A signal lamp sits on the side of a thin cable tray above a fibre-handling machine. This part backs the lamp, so that the tray wall does not carry it alone.

- Lamp: flat base 96 × 96 mm, 0.2 kg, standing out 80 mm. Two M6 threads, 14 mm deep, lie 76 mm apart on its horizontal centre line.
- Tray: galvanised, wall 1.5 mm thick and 100 mm high, with a square lower edge. It has two 6.6 mm holes 76 mm apart, 50 mm above its underside.
- M6 × 12 screws come from inside the tray and pass through this part into the lamp.
- The space below the tray is free.
- Indoors, dry, much lint.
- 12 a year.

The lamp is light, but it stands out 80 mm from a 1.5 mm wall. A plate as wide as the lamp, 96 mm, spreads that pull over the tray's side. I cut it from 2 mm galvanised sheet and fold it once; it then matches the tray and needs no paint.

Two 6.6 mm holes sit 76 mm apart at the tray's hole height. Tray and plate together are 3.5 mm thick, so an M6 × 12 screw still has 8.5 mm of thread in the lamp.

The lower edge turns in under the tray as a 57 mm foot, which stiffens the plate. The foot lies 2 mm below the tray. Without that gap the tray's square edge would foul the bend's 2 mm inside radius.

CAD program (build123d, mm):

```python
"""Lamp bracket. y = 0 and z = 0 are the side and the underside of the tray."""

from build123d import *

X, Y, Z = Vector(1, 0, 0), Vector(0, 1, 0), Vector(0, 0, 1)
LOW = (Align.CENTER, Align.CENTER, Align.MIN)
CLEAR = {3: 3.4, 4: 4.5, 5: 5.5, 6: 6.6, 8: 9, 10: 11, 12: 13.5, 16: 18}
TRAY_BEACON_Z = 50
TRAY_BEACON_SCREWS = 76
LAMP_BASE, LAMP_BRACKET_T, LAMP_BRACKET_FOOT = 96, 2, 55


def at(origin=(0, 0, 0), z=Z, x=None):
    """A place whose z and x point the given ways."""
    return Plane(origin, x or (Y if abs(Vector(z).X) > 0.9 else X), z).location


def both(*values):
    return [s * v for v in values for s in (-1, 1)]


def holes(points, along, d, depth):
    with Locations(*[at(p, along) for p in points]):
        Cylinder(d / 2, depth, align=LOW, mode=Mode.SUBTRACT)


def outline(points, radius=0):
    with BuildSketch() as sketch:
        with BuildLine():
            Polyline(*points, close=True)
        make_face()
        if radius:
            fillet(sketch.vertices(), radius)
    return sketch.sketch


def folded(path, t, radius=None):
    """Section of a folded sheet: the metal lies to the left of the path, and each inside radius is one thickness unless given."""
    path = [Vector(p) for p in path]
    lefts = [Z.cross(b - a).normalized() for a, b in zip(path, path[1:])]
    other = [p + (a + b) * t / (1 + a.dot(b)) for p, a, b in zip(path, lefts[:1] + lefts, lefts + lefts[-1:])]
    with BuildSketch() as sketch:
        add(outline(path + other[::-1]))
        for p, q, a, b in zip(path[1:], other[1:], lefts, lefts[1:]):
            outside, inside = (p, q) if a.cross(b).Z > 0 else (q, p)
            fillet(sketch.vertices().sort_by_distance(inside)[0], radius or t)
            fillet(sketch.vertices().sort_by_distance(outside)[0], (radius or t) + t)
    return sketch.sketch


t = LAMP_BRACKET_T
with BuildPart() as bracket:
    extrude(Plane.YZ * folded([(-t, TRAY_BEACON_Z + LAMP_BASE / 2), (-t, -2 * t), (LAMP_BRACKET_FOOT, -2 * t)], t), LAMP_BASE / 2, both=True)
    holes([(x, -t, TRAY_BEACON_Z) for x in both(TRAY_BEACON_SCREWS / 2)], Y, CLEAR[6], t)

result = bracket.part
```
